An arm on each side of a parcel robot carries a wheel's gearmotor and swings on a pivot pin. Positions count from the wheel's axis and the gearbox's face. The gearbox has a 60 mm square flange, a 50 mm pilot and four M5 threads on a 70 mm circle; the wheel begins 12 mm outboard, but its 28 mm hub reaches in through the arm's bore to 5 mm. The pin, 10 mm with a 13 mm long M8 end, comes from inboard, 48 mm ahead and 23.5 mm below. A 30 x 15 mm cross bar ends 7 mm inboard, 91 mm ahead at axle height. Its end has an M8 thread between two 4 mm dowels, 21 mm apart lengthwise and 8 mm proud, and brings 6 N m. Rubber stops, their tops 35.5 mm below the axle and 54 mm either side of the pin, must end the swing near 2.5 degrees. The wheel brings 110 N and 8 N m. Dry hall; 400 a year, half for each side.

I mill the arm from 6061-T6 plate, 152 x 66 x 16 mm. Gearbox seat, pilot, pivot and dowel seats are all cut from the inboard side in one set-up, so they stay true to each other.

The pin sets the thickness: its shoulder stands 2.5 mm deep in a bored seat, and its thread needs 13 mm more. The gearbox's seat is cut 7 mm deep, so 9 mm of plate remain there and the wheel clears it by 3 mm. The gearbox screws are countersunk for the same reason.

A second pivot hole 23.5 mm above the axle lets the same piece serve the other side of the robot.

One dowel gets a round hole and the other a 4 x 5 mm slot, which forgives an error in pitch. They carry 6/0.021 = 290 N each. The lower edge runs 33 mm below the axle, 2.5 mm over the stops; 54 mm x tan 2.5° is 2.4.

The model, in FreeCAD:

```python
"""Swing arm. The origin lies on the wheel's axis at the gearbox's face; -x is ahead, and z runs outboard, so "below" means inboard.
AXLE_Z and PIVOT_Z are heights over the floor."""

import math
import FreeCAD as App
import Part
from FreeCAD import Vector

SIDES = (-1, 1)
CLEAR = {3: 3.4, 4: 4.5, 5: 5.5, 6: 6.6, 8: 9}  # clearance holes, ISO 273
SUNK = {4: 9, 5: 11.2}  # countersinks for ISO 10642
DOWEL_D = 4
DOWEL_SLOT = 5  # the second dowel of a pair stands in a slot this long that points at the first
LEAD_IN = 0.5
WHEEL_D = 125
AXLE_Z = WHEEL_D / 2
FRAME = 60
PILOT_D = 50
BOLT_CIRCLE = 70
PIVOT_X = -48
PIVOT_Z = 39
PIVOT_D = 10
ARM_Z, ARM_HALF, ARM_X, ARM_CORNER = (-7, 9), 33, (-114, 38), 3
PIN_SEAT = 2.5
BAR_X = -91
BAR_DOWELS = 21
BAR_DOWEL_L = 16


def sin(degrees):
    return math.sin(math.radians(degrees))


def grid(x, y, at=(0, 0)):
    return [(at[0] + a * x / 2, at[1] + b * y / 2) for a in SIDES for b in SIDES]


def pair(pitch, at=(0, 0), across=False):
    return [(at[0], at[1] + s * pitch / 2) if across else (at[0] + s * pitch / 2, at[1]) for s in SIDES]


UP, DOWN = Vector(0, 0, 1), Vector(0, 0, -1)


def sunk_hole(radius, sink_radius, depth, point, way):
    """A hole that starts at point and runs along way, with a 90 degree countersink at its mouth."""
    hole = Part.makeCylinder(radius, depth, point, way)
    return hole.fuse(Part.makeCone(sink_radius, radius, sink_radius - radius, point, way))


def dowel_slot(first, second, depth):
    """The slot at the second dowel: its flanks clock the piece, and its length takes up any error of the dowels' pitch."""
    turn = math.degrees(math.atan2(second[1] - first[1], second[0] - first[0]))
    r, half = DOWEL_D / 2, (DOWEL_SLOT - DOWEL_D) / 2
    side = [(r + LEAD_IN, 0), (r, LEAD_IN), (r, depth)]

    # straight middle
    section = side + [(-y, z) for y, z in reversed(side)]
    points = [Vector(-half, y, z) for y, z in section]
    middle = Part.Face(Part.makePolygon(points + points[:1])).extrude(Vector(2 * half, 0, 0))

    # round ends
    points = [Vector(0, y, z) for y, z in [(0, 0)] + side + [(0, depth)]]
    end = Part.Face(Part.makePolygon(points + points[:1])).revolve(Vector(0, 0, 0), UP, 180)
    left = end.translated(Vector(-half, 0, 0))
    right = left.rotated(Vector(0, 0, 0), UP, 180)

    slot = middle.multiFuse([left, right]).removeSplitter()
    slot.rotate(Vector(0, 0, 0), UP, turn)
    slot.translate(Vector(*second, 0))
    return slot


def dowel_seats(places, depth):
    """A reamed hole and a slot for two dowels that come from below, each with its lead-in."""
    hole = sunk_hole(DOWEL_D / 2, DOWEL_D / 2 + LEAD_IN, depth, Vector(*places[0], 0), UP)
    return [hole, dowel_slot(*places, depth)]


FLANGE_HOLES = grid(BOLT_CIRCLE * sin(45), BOLT_CIRCLE * sin(45))
ARM_PIVOTS = pair(2 * (AXLE_Z - PIVOT_Z), (PIVOT_X, 0), across=True)  # one for each hand
ARM_DOWELS = pair(BAR_DOWELS, (BAR_X, 0))
ARM_DOWEL_DEPTH = BAR_DOWEL_L / 2 + 1

thickness = ARM_Z[1] - ARM_Z[0]
arm = Part.makeBox(ARM_X[1] - ARM_X[0], 2 * ARM_HALF, thickness, Vector(ARM_X[0], -ARM_HALF, ARM_Z[0]))
arm = arm.makeFillet(ARM_CORNER, [e for e in arm.Edges if e.BoundBox.ZLength > thickness / 2])

# the gearbox's seat
arm = arm.cut(Part.makeBox(FRAME + 2, 2 * ARM_HALF, -ARM_Z[0], Vector(-(FRAME + 2) / 2, -ARM_HALF, ARM_Z[0])))
arm = arm.cut(sunk_hole(PILOT_D / 2, PILOT_D / 2 + LEAD_IN, ARM_Z[1] + 1, Vector(0, 0, 0), UP))

for p in FLANGE_HOLES:
    arm = arm.cut(sunk_hole(CLEAR[5] / 2, SUNK[5] / 2, thickness + 1, Vector(*p, ARM_Z[1]), DOWN))

for p in ARM_PIVOTS:
    arm = arm.cut(sunk_hole(PIVOT_D / 2, PIVOT_D / 2 + LEAD_IN, PIN_SEAT, Vector(*p, ARM_Z[0]), UP))
    arm = arm.cut(Part.makeCylinder(8 / 2, thickness + 2, Vector(*p, ARM_Z[0] - 1)))

for seat in dowel_seats(ARM_DOWELS, ARM_DOWEL_DEPTH):
    arm = arm.cut(seat.translated(Vector(0, 0, ARM_Z[0])))

arm = arm.cut(Part.makeCylinder(CLEAR[8] / 2, thickness + 2, Vector(BAR_X, 0, ARM_Z[0] - 1)))

result = arm.removeSplitter()
Part.show(result)
```
